Design the folding blade of a two-bladed propeller, 533 mm in diameter with 254 mm pitch, that turns anticlockwise seen from above. It swings on an 8 mm steel bush whose axis, the datum, is 25 mm from the shaft; thrust washers 14 mm across leave 4.5 mm for the blade's root. At 4,000 rpm the blade lifts 20 N, and its own pull is about 590 N. It flies in rain and dust, and 40,000 are needed a year.

A twisted, tapering shape at 40,000 a year is a moulding. I use PA6-GF30, gated at the root so that the fibres lie along the pull.

The root is a round eye 20 mm across and 4.5 mm thick, bored 8.2 mm to turn on the bush. Beside the bore 53 mm² remain, so 590 N gives 11 MPa. From a neck about 20 mm wide the chord grows to 47 mm at 55 mm from the pivot and falls to 9 mm at the tip. Thickness goes from about 4.2 mm at the root to 1.3 mm at the tip. The twist follows the 254 mm pitch from about 40% of the radius outward and fades to flat at the eye.

Lift alone would bend the flat neck hard. I therefore let the sections rise toward the tip, 12 mm in all. The centrifugal pull then tries to straighten the blade downward and cancels most of that bending.

The part in build123d (millimetres):

```python
"""Blade CCW."""

import math
from build123d import *

PIVOT_R = 25
BLADE_EYE = 20
BUSH_D = 8
BLADE_ROOT = 4.5
PROP_D, PROP_PITCH = 533, 254
BLADE = [(3, 18, 9, 4.2, 0, 0), (11, 20, 9.5, 4.2, 0.03, 0), (22, 29, 12, 4.4, 0.36, -0.7), (35, 40, 15, 4.4, 0.68, -1.4), (55, 47, 17, 4.2, 0.9, -0.8), (82, 46, 17, 3.7, 1, 1),
         (110, 42, 16, 3.3, 1, 3), (140, 37, 14, 2.9, 1, 5), (170, 31, 12, 2.5, 1, 7), (198, 25, 10, 2.1, 1, 9), (220, 20, 7, 1.8, 1, 10.5), (233, 15, 4, 1.6, 1, 11.4),
         (PROP_D / 2 - PIVOT_R, 9, 1, 1.4, 1, 12)]
BLADE_PARTING = -0.2  # of the mould, at the root
CUT = Mode.SUBTRACT


def slope(degrees):
    return math.tan(math.radians(degrees))


def turned(*profile):
    """A solid of revolution about z through (radius, z)."""
    return Solid.revolve(Face(Wire.make_polygon([(r, 0, z) for r, z in profile])), 360, Axis.Z)


def peg(d, z0, z1, draft=0.0):
    """A pin or boss along z, d across at z0, that narrows toward z1."""
    return turned((0, z0), (d / 2, z0), (d / 2 - abs(z1 - z0) * slope(draft), z1), (0, z1))


def blade_rows(number=49):
    """The blade's sections at even steps, on curves that never overshoot the given ones."""
    rates = [[(v - u) / (q[0] - p[0]) for u, v in zip(p, q)] for p, q in zip(BLADE, BLADE[1:])]
    slopes = [rates[0], *([2 * u * v / (u + v) if u * v > 0 else 0 for u, v in zip(p, q)] for p, q in zip(rates, rates[1:])), rates[-1]]
    rows = []
    for step in range(number):
        x = BLADE[0][0] + (BLADE[-1][0] - BLADE[0][0]) * step / (number - 1)
        k = max(i for i, row in enumerate(BLADE[:-1]) if row[0] <= x)
        h = BLADE[k + 1][0] - BLADE[k][0]
        t = (x - BLADE[k][0]) / h
        rows.append([(1 + 2 * t) * (1 - t) ** 2 * u + t * (1 - t) ** 2 * h * p + t * t * (3 - 2 * t) * v + t * t * (t - 1) * h * q
                     for u, v, p, q in zip(BLADE[k], BLADE[k + 1], slopes[k], slopes[k + 1])])
    return rows


def aerofoil(x, chord, lead, thick, share, rise):
    """Points round one section of the anticlockwise blade, from its leading edge over the top."""
    pitch, points = share * math.atan(PROP_PITCH / (2 * math.pi * (x + PIVOT_R))), []
    for k in range(24):
        back, side = (1 - math.cos(k * math.pi / 12)) / 2, math.sin(k * math.pi / 12) * bool(k % 12)
        half = abs(side) ** (0.7 - 0.35 * share * back) * thick / 2 * (1 - 0.35 * share * back ** 2)  # a blunt trailing edge
        up = math.copysign(half, side) + 0.12 * share * chord * (back * (1 - back) - 0.2)
        points.append(Vector(x, lead - back * chord * math.cos(pitch) - up * math.sin(pitch), rise + up * math.cos(pitch) + (0.5 - back) * chord * math.sin(pitch)))
    return points


def blade_section(row):
    points = aerofoil(*row) * 2
    runs = [(points[k + 1] - points[k - 1]) / 2 for k in range(25)]
    runs[24] *= 0.95  # the seam at the nose, where all sections start
    return Wire([Edge.make_spline(points[k:k + 3], [runs[k], runs[k + 2]], parameters=[0, 1, 2], scale=False) for k in range(0, 24, 2)])


r = BLADE_EYE / 2
with BuildPart() as blade:
    add(Solid.make_loft([blade_section(row) for row in blade_rows()]))
    add(turned((0, -BLADE_ROOT / 2), (r - 0.1, -BLADE_ROOT / 2), (r, BLADE_PARTING), (r - 0.1, BLADE_ROOT / 2), (0, BLADE_ROOT / 2)))
    add(peg(BUSH_D + 0.2, -5, 5), mode=CUT)

result = blade.part
```
